Job: join a drone's arm tube to its hinge. Datum: where the tube's axis meets the body's upright stop face; x outward on the tube's axis, z up.

- The stop face spans z −26 to 19 between cheeks 32 mm apart. The part lands on it when spread, and again when folded 85° down.
- Hinge: a 6 mm pin at x 7, z −16.5, in two bushes 8 mm outside and 10 long. A 1 mm friction washer goes on each side, with 0.08 mm of play in all.
- Tube: 30 mm outside, 1 mm wall, from x 19 outward. It must not turn.
- A motor plug, 20.8 x 10.2 mm, passes through lengthwise; then a 24 mm seal fills the way, in a groove 26 x 3 at x 11.5.
- Latch: a 6 mm cross pin at x 26, z 25, its middle 6.4 mm free, pushed inward with up to 555 N. The lever, a channel 18 mm wide and 13 mm inside, straddles the pin's lugs and rests on z 18.5. As it is fitted, its eyes slide inward over the part's end from x 8, and reach down to z 17.

The rotor lifts 150 N at x 404. 1,200 a year.

The tube's grip comes first. About the middle of a 50 mm deep bore the rotor gives 150 N x 360 mm = 54 N m, a couple of roughly 1.6 kN. A 36 mm sleeve leaves 2.95 mm of wall round the 30.1 mm bore, and 2.4 mm in the corners beside the jaw, where the ledges for the screws' heads cut in. A slit jaw with two M3 screws takes up the play. A rivet on each side stops the tube from turning, at mid-height, where bending stress is least.

The part is milled from 6061-T6 and anodised. Its head is 32 − 2 − 0.08 = 29.92 mm wide. The 24 mm passage clears the plug's 23.2 mm diagonal. I raise it 1.5 mm off the axis, which leaves 2 mm of metal over the bore for the hinge bushes.

Below the end face the knuckle runs 0.3 mm clear of the stop face, and a heel is cut to land flat at 85°. The latch pin sits in two 3 mm lugs: 555 / (2 x 3 x 6) is 15 MPa.

The model, in OpenSCAD:

```openscad
// Arm socket. Its end face lands on the root when the arm is spread, its heel when it is folded; the knuckle between them runs clear.

$fn = 96;
eps = 0.01;

SIDES = [-1, 1];
CLEAR = [[2.5, 2.8], [3, 3.2], [4, 4.3], [5, 5.5]]; // clearance hole for each screw
LEAD_IN = 0.5;

ARM_Z = 573;
DECK_Z = 550; // top of the lower plate
DECK_GAP = 42;
ROOT_LOW = DECK_Z - ARM_Z;
ROOT_HIGH = ROOT_LOW + DECK_GAP;
ROOT_BORE = 24;
CHEEK_GAP = 32;
PIVOT = [7, -16.5];
FOLD = 85;
KNUCKLE_PLAY = 0.3;
KNUCKLE_LEAD = 3;
SIDE_PLAY = 0.08;
BUSH_D = 8;
BRAKE_T = 1;
// for the seal's bead, from the stop face
SEAL_GROOVE_D = 26;
SEAL_GROOVE_W = 3;
SEAL_GROOVE_X = 11.5;
LEVER_RELIEF = [-13, 3.6, 2.5]; // in the root's top, for the lever's eyes: from x, width, depth
LINK_Z = 25; // height of the latch's cross pin
SHORT_PIN = [26, LINK_Z];
CROSS_PIN_D = 6;
LUG_R = 4.5;
LUG_W = 12.4;
FORK_GAP = 6.4;
LEVER_W = 18;
SLIP = 0.1; // play of a tube in its socket
TUBE_D = 30;
SOCKET_L = 69;
SOCKET_D = 36;
SOCKET_HEAD_L = 16;
SOCKET_DEPTH = 50;
SOCKET_TOP = 18.5;
SOCKET_HEAD_TOP = ROOT_HIGH - LEVER_RELIEF[2]; // the lever's eyes slide over it as the lever goes on its link
SOCKET_BORE = ROOT_BORE; // passes the motor's plug
SOCKET_BORE_Z = 1.5;
SOCKET_HEAD_W = CHEEK_GAP - 2 * BRAKE_T - SIDE_PLAY;
JAW_W = 14;
JAW_LOW = -24;
JAW_LEDGE = -16;
JAW_SCREW_Z = -20;
SLIT = 2;
SOCKET_JAW_X = 36;
SOCKET_SLIT_X = 26;
SOCKET_PINCH = [44, 61];
SOCKET_RIVET_X = 30;
RIVET_HOLE = 3.3;

function turned(p, a) = [p.x * cos(a) - p.y * sin(a), p.x * sin(a) + p.y * cos(a)];

// The angle at which a line from the point touches a circle about the origin.
function tangent(r, point, way) = atan2(point.y, point.x) + way * acos(r / norm(point));

function arc(r, from, to, steps = 32) =
    [for (i = [0:steps]) let (a = from + (to - from) * i / steps) r * [cos(a), sin(a)]];

// A hole from a point, along z as turned.
module drill(at, turn, d, depth) {
    translate(at) rotate(turn) cylinder(d = d, h = depth);
}

// The lead-in of a bore.
module countersink(at, turn, d) {
    translate(at) rotate(turn) translate([0, 0, -eps])
        cylinder(r1 = d / 2 + LEAD_IN + eps, r2 = d / 2 - LEAD_IN, h = 2 * LEAD_IN + eps);
}

// A round-topped lug about (x, z), seen across the arm.
module lug_side(x, z, foot) {
    translate([x, z]) circle(LUG_R);
    translate([x - LUG_R, foot]) square([2 * LUG_R, z - foot]);
}

// A round sleeve that runs out into a flat above and a flat below, seen along the arm.
module sleeve_section(r, top, top_w, low, low_w) {
    a = tangent(r, [top_w / 2, top], -1);
    b = tangent(r, [low_w / 2, low], 1);
    half = concat([[top_w / 2, top]], arc(r, a, b, 48), [[low_w / 2, low]]);
    polygon(concat(half, [for (i = [len(half) - 1:-1:0]) [-half[i].x, half[i].y]]));
}

// Across a slit jaw: clear on the -y side, tapped beyond the slit.
module pinch(x, z, size) {
    drill([x, 0, z], [90, 0, 0], lookup(size, CLEAR), JAW_W);
    drill([x, 0, z], [-90, 0, 0], size, JAW_W);
}

module head() {
    knuckle = PIVOT.x - KNUCKLE_PLAY;
    face = [-PIVOT.x, KNUCKLE_LEAD];
    heel = turned([-PIVOT.x, -KNUCKLE_LEAD], FOLD);
    start = tangent(knuckle, face, 1);
    end = tangent(knuckle, heel, -1) + 360;
    heel_at = PIVOT + heel;

    rotate([90, 0, 0])
        linear_extrude(SOCKET_HEAD_W, center = true)
            polygon(concat(
                [
                    heel_at,
                    [SOCKET_HEAD_L, heel_at.y - (SOCKET_HEAD_L - heel_at.x) / tan(FOLD)],
                    [SOCKET_HEAD_L, SOCKET_TOP],
                    [PIVOT.x, SOCKET_HEAD_TOP],
                    [0, SOCKET_HEAD_TOP],
                    PIVOT + face
                ],
                [for (p = arc(knuckle, start, end)) PIVOT + p]
            ));
}

module sleeve() {
    difference() {
        translate([SOCKET_HEAD_L, 0, 0])
            rotate([90, 0, 90])
                linear_extrude(SOCKET_L - SOCKET_HEAD_L)
                    difference() {
                        sleeve_section(SOCKET_D / 2, SOCKET_TOP, LEVER_W, JAW_LOW, JAW_W);
                        for (side = SIDES)
                            translate([side * (JAW_W + SOCKET_D) / 2, JAW_LEDGE - SOCKET_D / 2])
                                square(SOCKET_D, center = true);
                    }
        translate([SOCKET_HEAD_L - eps, -SOCKET_D / 2, JAW_LOW - eps])
            cube([SOCKET_JAW_X - SOCKET_HEAD_L + eps, SOCKET_D, -SOCKET_D / 2 - JAW_LOW + eps]);
    }
}

module fork() {
    for (side = SIDES)
        translate([0, side * (LUG_W + FORK_GAP) / 4, 0])
            rotate([90, 0, 0])
                linear_extrude((LUG_W - FORK_GAP) / 2, center = true)
                    lug_side(SHORT_PIN.x, SHORT_PIN.y, SOCKET_TOP - eps);
}

module slit() {
    translate([0, 0, JAW_LOW - eps])
        linear_extrude(-JAW_LOW + eps)
            hull()
                for (x = [SOCKET_SLIT_X + SLIT / 2, SOCKET_L + SLIT])
                    translate([x, 0]) circle(d = SLIT);
}

difference() {
    union() {
        head();
        sleeve();
        fork();
    }
    drill([SOCKET_L + eps, 0, 0], [0, -90, 0], TUBE_D + SLIP, SOCKET_DEPTH + eps);
    drill([-eps, 0, SOCKET_BORE_Z], [0, 90, 0], SOCKET_BORE, SOCKET_L);
    countersink([SOCKET_L, 0, 0], [0, -90, 0], TUBE_D + SLIP);
    countersink([0, 0, SOCKET_BORE_Z], [0, 90, 0], SOCKET_BORE);
    drill([SEAL_GROOVE_X, 0, SOCKET_BORE_Z], [0, 90, 0], SEAL_GROOVE_D, SEAL_GROOVE_W);
    slit();
    for (hole = [[PIVOT, BUSH_D], [SHORT_PIN, CROSS_PIN_D], [[SOCKET_RIVET_X, 0], RIVET_HOLE]])
        drill([hole[0].x, -SOCKET_D, hole[0].y], [-90, 0, 0], hole[1], 2 * SOCKET_D);
    for (x = SOCKET_PINCH)
        pinch(x, JAW_SCREW_Z, 3);
}
```
